At a fingertip of an air-driven therapy glove, the last bellows pushes toward the nail with up to 11.6 N or pulls back with up to 9.7 N, and this part passes both on to the cloth. Taking the face that meets the bellows as datum, the bellows' axis runs 10 mm above the part's underside. A rubber neck on a nipple, 9.1 mm across, passes through and is closed behind by a cap whose two cheeks bear at 9.5 to 12.2 mm across; the neck's key, 2.6 mm wide, points to the finger and reaches 5.5 mm from the axis. A sewn pad covers the part from 1.9 to 13.1 mm, with a groove 7.9 mm wide and 1 mm deep and a 2.3 mm peg at 7.5 mm. Nothing sharp may stick out toward the fingertip. We use 100,000 a year.

Only one bellows ends here, so one eye is enough, and the strip simply runs on under the pad. It stops at 13.1 mm, flush with the pad's end, and its two free corners are rounded to 2 mm.

The material is stainless 304 strip, 1 mm thick and wider than the 12.4 mm eye, stamped to 7.5 mm below the eye and bent in a progressive die. The push bends it with 11.6 × 9.5 = 110 N mm. Even if the bond to the pad has taken none of that by the peg hole, the 5 mm of width left there sees 132 MPa.

The eye has a 9.6 mm hole for the neck and is 12.4 mm outside, so the cap's cheeks land on its ring when vacuum pulls. A notch 2.9 mm wide keeps the key from turning. The peg hole, 2.5 mm, sits 7.5 mm from the eye's face.

CAD program (CadQuery, mm):

```python
"""Tip anchor."""

import cadquery as cq

KEY_W, KEY_REACH, KEY_PLAY = 2.6, 5.5, 0.15  # a key on each neck lies in a notch of the eye, and sets the plane of the curve
SHORT_ANCHOR = 15
EYE_HEIGHT, EYE_D, EYE_HOLE = 10, 12.4, 9.6
STRIP_T, STRIP_W, STRIP_R = 1, 7.5, 1
PEG_HOLE = 2.5
PAD_R = 2
PAD_END = 1.9

TIP_ANCHOR = SHORT_ANCHOR - PAD_END
length = TIP_ANCHOR
bend_r = STRIP_R + STRIP_T

# bent strip with a rounded end
strip = (
    cq.Workplane("XZ")
    .lineTo(0, -EYE_HEIGHT + bend_r)
    .tangentArcPoint((-bend_r, -bend_r), relative=True)
    .lineTo(-length, -EYE_HEIGHT)
    .lineTo(-length, -EYE_HEIGHT + STRIP_T)
    .lineTo(-bend_r, -EYE_HEIGHT + STRIP_T)
    .tangentArcPoint((STRIP_R, STRIP_R), relative=True)
    .lineTo(-STRIP_T, 0)
    .close()
    .extrude(STRIP_W / 2, both=True)
    .edges("|Z and <X")
    .fillet(PAD_R)
)

# eye, with the notch for the key
eye = cq.Workplane("YZ").circle(EYE_D / 2).extrude(-STRIP_T)
eye_hole = cq.Workplane("YZ").circle(EYE_HOLE / 2).extrude(2 * STRIP_T, both=True)
notch = (
    cq.Workplane("XY")
    .box(4 * STRIP_T, KEY_W + 2 * KEY_PLAY, KEY_REACH + KEY_PLAY, centered=(True, True, False))
    .translate((0, 0, -KEY_REACH - KEY_PLAY))
)

peg_hole = (
    cq.Workplane("XY", origin=(-SHORT_ANCHOR / 2, 0, -EYE_HEIGHT))
    .circle(PEG_HOLE / 2)
    .extrude(1.5 * STRIP_T, both=True)
)

result = strip.union(eye).cut(eye_hole).cut(notch).cut(peg_hole)
```
